- Top member of a robot's floor scraper. It ties the upright members together and holds both wing pivots.
- Datum: centreline x, and y rearward from the line through the pivots.
- Pivot posts: 34 mm spigots at x ±636, y 0. A hoof on a wing pulls a post sideways with 9.8 kN.
- Uprights below: arms from the pivots to x ±250, y 223, then straight back; sides with outer faces at x ±700, from y 111; a 10 mm rear plate ending at y 478.
- Frame rails bear on top at x ±595, from y 103 rearward.
- A bucket wheel turns between the arms. At this height it is ±222 wide, from y 293 to 433.
- M10 spring anchors at x ±287, y 265.
- Shoe screws with 16 mm heads lie below at x ±630, y 118 and 168, and are reached from above.
- Wet with slurry. 50 a year.

One plate that spans everything sets the pivots' distance in the laser cut, not in the welding jig. It is 8 mm S235, about 1,412 × 505 mm, and is galvanised with the finished bow.

The plan is an open U. Two broad areas cover the space between arms and sides, and a 16 mm strip over the rear plate joins them. With the upright plate below, that strip forms an angle section. The opening is 488 mm wide, so the bucket wheel passes with 22 mm at each side.

The edge stands 6 mm outside the arms and sides, which gives a ledge for fillet welds.

Each post sits in a 34.3 mm hole in an eye 54 mm across. The two walls of the eye carry 9.8 kN on 2 × 9.85 × 8 mm, which is 62 MPa.

Holes of 20 mm let the shoe screws' heads and their key through. The spring anchors are tapped straight into the plate, after galvanising, since zinc would fill the threads.

The model, in FreeCAD:

```python
"""Bow top. Here y counts from the robot's nose, so the line through the pivots, the brief's y 0, lies at y 337."""

import math
import FreeCAD as App
import Part
from FreeCAD import Vector

SIDES = (1, -1)
SIDE_T = 10
PIVOT_X = 636
PIVOT_Y = 337
WING_OPEN = 30
BOW_ANGLE = 30
POST_D = 40
POST_SPIGOT = 34
BOW_T, BOW_X, BOW_SIDE_Y, BOW_BACK_Y, THROAT_X = 8, 700, 440, 805, 250
THROAT_Y = PIVOT_Y + (PIVOT_X - THROAT_X) * math.tan(math.radians(BOW_ANGLE))
SPRING_R = 78
SPRING_ANGLE = 165
SPRING_Z = 74
SPRING_SPAN = 380
SPRING_POST = 10
SHOE_AT = (630, 480)
SHOE_SCREW = 25


def polar(r, degrees):
    return r * math.cos(math.radians(degrees)), r * math.sin(math.radians(degrees))


def around(centre, spots):
    return [(centre[0] + u, centre[1] + v) for u, v in spots]


def both(half):
    """A symmetric outline from its +x half."""
    return [*half, *[(-p[0], *p[1:]) for p in reversed(half) if p[0]]]


def outline(corners):
    """A polygon's face; a third number rounds that corner."""
    points = [Vector(p[0], p[1], 0) for p in corners]
    arcs = []
    for i, p in enumerate(corners):
        at = points[i]
        if len(p) > 2:
            r = p[2]
            a = (points[i - 1] - at).normalize()
            b = (points[(i + 1) % len(points)] - at).normalize()
            half_angle = a.getAngle(b) / 2
            reach = r / math.tan(half_angle)
            middle = at + (a + b).normalize() * (r / math.sin(half_angle) - r)
            arcs.append((at + a * reach, middle, at + b * reach))
        else:
            arcs.append((at, None, at))
    edges = []
    for i, (start, middle, end) in enumerate(arcs):
        if middle is not None:
            edges.append(Part.Arc(start, middle, end).toShape())
        edges.append(Part.LineSegment(end, arcs[(i + 1) % len(arcs)][0]).toShape())
    return Part.Face(Part.Wire(edges))


def holes(d, spots):
    """Cutters for round holes through the plate."""
    return [Part.makeCylinder(d / 2, BOW_T + 2, Vector(x, y, -1)) for x, y in spots]


def wing_place(side):
    """At the pivot on the floor, x along the wing; the slurry lies toward -side * y."""
    return App.Placement(Vector(side * PIVOT_X, PIVOT_Y, 0), App.Rotation(Vector(0, 0, 1), side * WING_OPEN - 90))


def on_wing(side, u, v, z=0):
    return wing_place(side).multVec(Vector(u, -side * v, z))


def on_arm(side, d, v=0, z=0):
    """A point d from the pivot along the bow's arm, v in front of its face."""
    c, s = polar(1, BOW_ANGLE)
    return Vector(side * (PIVOT_X - d * c - v * s), PIVOT_Y + d * s - v * c, z)


def on_flag(side, r, angle, z=0):
    u, back = polar(r, angle)
    return on_wing(side, u, -back, z)


def spring_ends(side):
    hook = on_flag(side, SPRING_R, SPRING_ANGLE, SPRING_Z)
    return hook, hook + on_arm(side, SPRING_SPAN) - on_arm(side, 0)


SHOE_HOLES = [(0, s * SHOE_SCREW) for s in SIDES]

land, anchor = 6, spring_ends(1)[1]
near = on_arm(1, 0, land)
half = [(THROAT_X - land, BOW_BACK_Y - land, 5), (THROAT_X - land, THROAT_Y - land / 2, 15), (near.x, near.y), (PIVOT_X + 24, PIVOT_Y - 8),
        (BOW_X + land, BOW_SIDE_Y + 8, 20), (BOW_X + land, BOW_BACK_Y + SIDE_T, 5)]
pivots = [(s * PIVOT_X, PIVOT_Y) for s in SIDES]

top = outline(both(half)).extrude(Vector(0, 0, BOW_T))
top = top.fuse([Part.makeCylinder(POST_D / 2 + 7, BOW_T, Vector(x, y, 0)) for x, y in pivots])
top = top.removeSplitter()
top = top.cut([
    *holes(POST_SPIGOT + 0.3, pivots),
    *holes(SPRING_POST, [(s * anchor.x, anchor.y) for s in SIDES]),
    *holes(20, both(around(SHOE_AT, SHOE_HOLES))),  # for the shoes' screws and their key
])

result = top.removeSplitter()
Part.show(result)
```
